Two castors reach through the base plate of a low parcel robot, and grit or fingers could enter the body beside them. A guard is needed round each. Heights are from the top of the castor's mounting plate, on its swivel axis; down is negative.

- Castor: plate 38 mm square, bolted up by four M4 screws on a 28 mm square. Twin wheels 35 mm across and 30 mm wide over both, axle at -30.5 mm, 12 mm behind the swivel axis. They swivel all the way round.
- Support above: underside at +2 mm. One support has side walls 76 mm apart.
- Base plate: from -34 to -30 mm, with a round hole of 75 mm at the fixed castor and 77 mm at the sprung one.
- The sprung castor swings about a level axis 74 mm to one side, at -18 mm. It drops 2 mm and rises 3.3 mm, and its guard moves with it.
- Deck at -48 mm.
- 5,000 a year, one design for both places.

The wheels' far corner sweeps a radius of √(29.5² + 15²) = 33 mm, so a round cup is the closest shape that lets them swivel. It is moulded in ABS, with 1.6 mm walls and 1.5° of draft. At axle height its inside radius is 35.3 mm, which leaves 2 mm to the wheels.

Outside it measures 74 mm at the rim. That clears the smaller hole by 0.5 mm all round, and the support's walls by 1 mm.

The top is 2 mm thick and fills the gap between castor and support. The castor's own four screws pass through it, so the guard needs no fastening of its own. The rim hangs at -35 mm, just below the base plate. When the sprung castor rises fully, the rim is at -31.7 mm in the middle, inside the plate's hole, and at about -30 mm on the side away from the swing axis, just level with the plate's top. The top edge is rounded to 10 mm.

The model, in OpenSCAD:

```openscad
// Castor guard. A cup over each castor keeps grit and fingers out of the body.

$fn = 180;

CLEAR_4 = 4.5;
CASTOR_PITCH = 28;
CASTOR_ROOM = 37;
GUARD_T = 2;
GUARD_WALL = 1.6;
GUARD_H = 37;
GUARD_ROUND = 10;
GUARD_DRAFT = 1.5;
SCREW_DRAFT = 1;
SIDES = [-1, 1];
eps = 0.01;

CASTOR_SCREWS = [for (i = SIDES, j = SIDES) [i, j] * CASTOR_PITCH / 2];

// A round body, r at z0, that narrows toward a rounded edge at z1.
// "over" carries its drafted side on below z0.
module dome(r, z0, z1, round_r, over = 0) {
    steps = 32;
    cz = z1 - round_r;
    cx = r - (cz - z0) * tan(GUARD_DRAFT) - round_r / cos(GUARD_DRAFT);
    rotate_extrude()
        polygon(concat(
            [[0, z0 - over], [r + over * tan(GUARD_DRAFT), z0 - over]],
            [for (i = [0:steps])
                let (a = GUARD_DRAFT + (90 - GUARD_DRAFT) * i / steps)
                [cx + round_r * cos(a), cz + round_r * sin(a)]],
            [[0, z1]]
        ));
}

module guard_skin() {
    dome(CASTOR_ROOM, GUARD_T - GUARD_H, GUARD_T, GUARD_ROUND);
}

module room() {
    dome(CASTOR_ROOM - GUARD_WALL, GUARD_T - GUARD_H, 0,
         GUARD_ROUND - GUARD_WALL, over = eps);
}

// Screw holes, CLEAR_4 across at the top, that widen toward the room.
module screw_holes() {
    for (p = CASTOR_SCREWS)
        translate([p[0], p[1], -eps])
            cylinder(h = GUARD_T + 2 * eps,
                     r1 = CLEAR_4 / 2 + (GUARD_T + eps) * tan(SCREW_DRAFT),
                     r2 = CLEAR_4 / 2 - eps * tan(SCREW_DRAFT));
}

module guard() {
    difference() {
        guard_skin();
        room();
        screw_holes();
    }
}

guard();
```
